This column joins the sliding foot of a measuring bridge to the two saddles under its beam, 970 mm higher, and must stay stiff while it carries 1.2 kN of weight and 250 N in either horizontal direction, acting 213 mm above its top, and a twist of 300 N·m about its height. From the centre of its base, with x across and y along the travel (mm), the foot has M10 threads at x = ±58, y = ±180 and 8 mm pins at (−58, −150) and (58, 150); each saddle, at x = ±58, takes M8 screws at y = −55 and 115 and 8 mm pins at y = −20 and 80. Its +x side also carries cable ties, an air manifold and a small circuit board on M4 and M3 screws, a cover limits it to x = −115 to 140, and the yearly need is 60.

Strength is no issue: 250 N at the beam makes about 300 N·m at the base and less than 1 MPa. Stiffness decides, above all in twist, so the leg is a closed box 150 mm wide with 10 mm walls. Its depth tapers from 290 mm at the foot to 230 mm at the top. Sideways it gives about 0.05 mm while the carriage brakes and almost nothing at steady speed.

A hollow box with flanges is a natural sand casting in A356, and 60 a year justifies a pattern and one core. An 84 × 170 mm window in each end supports the core and lets the sand out. The sides have a degree of draft from a parting line at mid-width.

The base flange is 22 mm thick and reaches past the box to the M10 bolts, whose seats are milled from the side. The top is equally thick, for the saddles' threads and pins. The flat +x wall takes the small screws.

The model, in CadQuery:

```python
"""Leg core."""

import math
import cadquery as cq

RIB_X = 58
DOWEL_L = 20
DOWEL_TIGHT = 7.98
DOWEL_EASY = 8.02
LEG_DOWEL_Y = 150
SADDLE_DOWELS_Y = (70, 170)
LEG_Y = 90
LEG_H = 970
LEG_HALF = 75
LEG_WALL = 10
LEG_FLANGE = 22
LEG_BOLT_Y = 180
LEG_LOW, LEG_HIGH, LEG_SOLE = (-140, 150), (-85, 145), 194
LEG_BRIDGES, LEG_MANIFOLD, LEG_BOARD = [(-60, 110), (60, 620)], (60, 150), (0, 340)
SADDLE_BOLTS_Y = (35, 205)
MANIFOLD_SCREW = (63, -11)
BRIDGE_SCREW = 29
BOARD_HOLES = (62, 42)
CLEAR = {3: 3.4, 4: 4.5, 5: 5.5, 6: 6.6, 8: 9, 10: 11}


def tan(degrees):
    return math.tan(math.radians(degrees))


def blind(d, depth):
    """Plain hole into a face, with the drill's point."""
    profile = [(0, 0), (d / 2, 0), (d / 2, -depth), (0, -depth - 0.3 * d)]
    return cq.Workplane("XZ").polyline(profile).close().revolve(360, (0, 0), (0, 1))


def inset(points, gap):
    """The polygon with each side moved to its left by the gap."""
    ways = [(cq.Vector(*b) - cq.Vector(*a)).normalized() for a, b in zip(points, points[1:] + points[:1])]
    moved = [
        cq.Vector(*p) + (ways[k] - ways[k - 1]) * (gap / ways[k - 1].cross(ways[k]).z)
        for k, p in enumerate(points)
    ]
    return [(p.x, p.y) for p in moved]


def leg_section(x, points):
    """The leg's outline at x, with 6 mm where it meets the flange and 4 mm elsewhere."""

    def at_flange(vertex):
        _, y, z = vertex.toTuple()
        return abs(y) < 170 and z < 100

    wire = cq.Wire.makePolygon([cq.Vector(x, y, z) for y, z in points], close=True)
    wire = wire.fillet2D(6, [v for v in wire.Vertices() if at_flange(v)])
    return wire.fillet2D(4, [v for v in wire.Vertices() if not at_flange(v)])


def leg_casting():
    """The leg's outside as cast, with stock on both ends and on the flange."""
    flange, top = LEG_FLANGE + 2, LEG_H + 2
    points = [
        (-LEG_SOLE, -2),
        (LEG_SOLE, -2),
        (LEG_SOLE, flange),
        (LEG_LOW[1], flange),
        (LEG_HIGH[1], top),
        (LEG_HIGH[0], top),
        (LEG_LOW[0], flange),
        (-LEG_SOLE, flange),
    ]
    # parted at x = 0, with a degree of draft to each side
    middle = inset(points, -LEG_HALF * tan(1.1))
    sections = [leg_section(x, p) for x, p in ((-LEG_HALF, points), (0, middle), (LEG_HALF, points))]
    return cq.Workplane(obj=cq.Solid.makeLoft(sections, True))


def leg_room(reach=10):
    """What the core leaves open: the hollow and a window in each end."""
    low, high, w = LEG_FLANGE, LEG_H - LEG_FLANGE, LEG_WALL
    hollow = (
        cq.Workplane("YZ")
        .polyline([(LEG_LOW[0] + w, low), (LEG_LOW[1] - w, low), (LEG_HIGH[1] - w, high), (LEG_HIGH[0] + w, high)])
        .close()
        .extrude(LEG_HALF - w, both=True)
        .edges()
        .fillet(3)
    )
    window = (
        cq.Workplane("XY", origin=(0, 30, -reach))
        .rect(84, 170)
        .extrude(LEG_H + 2 * reach)
        .edges("|Z")
        .fillet(15)
    )
    return hollow.union(window)


leg = leg_casting().cut(leg_room())
leg = leg.intersect(cq.Workplane("XY").rect(200, 600).extrude(LEG_H))

# bolt seats
for i in (-1, 1):
    seat = (
        cq.Workplane("YZ")
        .center(i * (LEG_BOLT_Y + 20), (LEG_FLANGE + 80) / 2)
        .rect(80, 80 - LEG_FLANGE)
        .extrude(100, both=True)
        .edges("|X")
        .fillet(11)
    )
    leg = leg.cut(seat)

# bolts through the flange and into the top
leg = leg.cut(
    cq.Workplane("XY").rarray(2 * RIB_X, 2 * LEG_BOLT_Y, 2, 2).circle(CLEAR[10] / 2).extrude(LEG_FLANGE)
)
leg = leg.cut(
    cq.Workplane("XY", origin=(0, 0, LEG_H))
    .pushPoints([(i * RIB_X, y - LEG_Y) for i in (-1, 1) for y in SADDLE_BOLTS_Y])
    .circle(4)
    .extrude(-LEG_FLANGE - 1)
)

# dowels
foot_dowel = blind(DOWEL_EASY, DOWEL_L / 2 + 2).rotate((0, 0, 0), (1, 0, 0), 180)
top_dowel = blind(DOWEL_TIGHT, DOWEL_L / 2)
for i in (-1, 1):
    leg = leg.cut(foot_dowel.translate((i * RIB_X, i * LEG_DOWEL_Y, 0)))
    for y in SADDLE_DOWELS_Y:
        leg = leg.cut(top_dowel.translate((i * RIB_X, y - LEG_Y, LEG_H)))

# screws for the bridges, the manifold and the board
side = cq.Plane(origin=(LEG_HALF, 0, 0), xDir=(0, 1, 0), normal=(1, 0, 0))
bridge_holes = [(y + i * BRIDGE_SCREW, z) for y, z in LEG_BRIDGES for i in (-1, 1)]
manifold_holes = [
    (LEG_MANIFOLD[0] + MANIFOLD_SCREW[1], LEG_MANIFOLD[1] + i * MANIFOLD_SCREW[0]) for i in (-1, 1)
]
leg = leg.cut(cq.Workplane(side).pushPoints(bridge_holes + manifold_holes).circle(2).extrude(-LEG_WALL))
leg = leg.cut(
    cq.Workplane(side)
    .center(*LEG_BOARD)
    .rarray(BOARD_HOLES[1], BOARD_HOLES[0], 2, 2)
    .circle(1.5)
    .extrude(-LEG_WALL)
)

result = leg
```
